Wanted: a cover for the elbow's belt drive, on the side of a robot's upper arm. It keeps fingers, steam and shampoo out, and comes off for belt changes.

x runs forward and z up the arm from the shoulder axis; y is the distance from the arm's middle plane.
- The casting's rim is at y = 86, and a gasket holds the cover's edge at y = 87.
- Outline: a band round radius 44 at (-6, 160) and radius 43 at (0, 330).
- M4 threads in the rim: (12, 364), (36, 304), (31, 158), (-43, 158) and (-37, 304).
- Turning parts: a pulley at (0, 330), whose end screw reaches y = 102.7, and a motor shaft at (-7, 167) that reaches y = 103.

The arm swings fast and may hit things. 1,500 a year.

The pulley's end screw sets the depth. The top stands at y = 107.5 over the elbow axis, and with a 2.5 mm wall its inside is at 105, so 2.3 mm stay clear. The top slopes by 0.035 along the arm and is higher at the motor, where about 7.7 mm remain.

I mould it in ABS, which bears blows and needs no paint. The sides have 3° of draft, and a 14 mm radius rounds the edge that would strike first.

The five screws sit in 9 mm wells that open through the sides. The mould forms them without slides, and water runs out. Their floors are 3 mm. Steel sleeves of 5.5 x 4 mm are pressed into 5.42 mm holes and stand on the rim, so the screws clamp steel and the gasket keeps its gap.

CAD program (CadQuery, mm):

```python
"""Arm cover."""

from math import acos, atan2, cos, degrees, dist, radians, sin, tan
import cadquery as cq

UPPER_LENGTH = 330
J3_AXIS = (0, UPPER_LENGTH)
DRAFT = 1.2
COVER_WALL = 2.5
GASKET = 1


def polar(r, angle, centre=(0, 0)):
    return centre[0] + r * cos(radians(angle)), centre[1] + r * sin(radians(angle))


def inset(circles, by):
    return [(u, v, r - by) for u, v, r in circles]


def outline(y, circles):
    """A band drawn round two circles, as a wire at the height y."""
    (*a, ra), (*b, rb) = circles
    way = degrees(atan2(b[1] - a[1], b[0] - a[0]))
    half = degrees(acos((ra - rb) / dist(a, b)))
    start = polar(ra, way - half, a)
    return (
        cq.Workplane("XZ", origin=(0, y, 0))
        .moveTo(*start)
        .lineTo(*polar(rb, way - half, b))
        .threePointArc(polar(rb, way, b), polar(rb, way + half, b))
        .lineTo(*polar(ra, way + half, a))
        .threePointArc(polar(ra, way + 180, a), start)
        .close()
        .val()
    )


def pad(y, circles, height, taper):
    """An outline raised along +Y, with draft."""
    top = inset(circles, height * tan(radians(taper)))
    return cq.Workplane(obj=cq.Solid.makeLoft([outline(y, circles), outline(y + height, top)], True))


ARM_RIM = 86
POD = [(-6, 160, 44), (*J3_AXIS, 43)]
ARM_COVER_TOP = 107.5
ARM_COVER_SCREWS = [(12, 364), (36, 304), (31, 158), (-43, 158), (-37, 304)]
POCKET_D, COVER_SEAT = 9, 3
LIMITER_HOLE = 5.42
COVER_RIM = ARM_RIM + GASKET


def pocket(y, place, grown=0, height=40):
    """The well that a cover screw sits in; it opens sideways, away from the middle of the arm."""
    r = POCKET_D / 2 + grown
    toward = (0, min(place[1], UPPER_LENGTH))
    way = degrees(atan2(place[1] - toward[1], place[0] - toward[0]))
    return pad(y, [(*place, r), (*polar(18, way, place), r + 1)], height, -DRAFT)


def arm_cover_form(wall, top=ARM_COVER_TOP):
    """An oblong that is lower at the elbow."""
    slope = cq.Plane(origin=(0, top - wall, UPPER_LENGTH), xDir=(1, 0, 0), normal=(0, 1, 0.035))
    above = cq.Workplane(slope).rect(800, 800).extrude(100)
    body = pad(COVER_RIM, inset(POD, wall), 40, 3).cut(above)
    return body.faces(">Y").edges().fillet(14 - wall)


# A cover's outer body, with the wells for its screws
cover = arm_cover_form(0)
room = arm_cover_form(COVER_WALL)
for place in ARM_COVER_SCREWS:
    cover = cover.cut(pocket(COVER_RIM + COVER_SEAT, place))
    room = room.cut(pocket(COVER_RIM - 2, place, COVER_WALL - 0.6))

holes = (
    cq.Workplane("XZ", origin=(0, COVER_RIM, 0))
    .pushPoints(ARM_COVER_SCREWS)
    .circle(LIMITER_HOLE / 2)
    .extrude(-COVER_SEAT)
)

result = cover.cut(room).cut(holes)
```
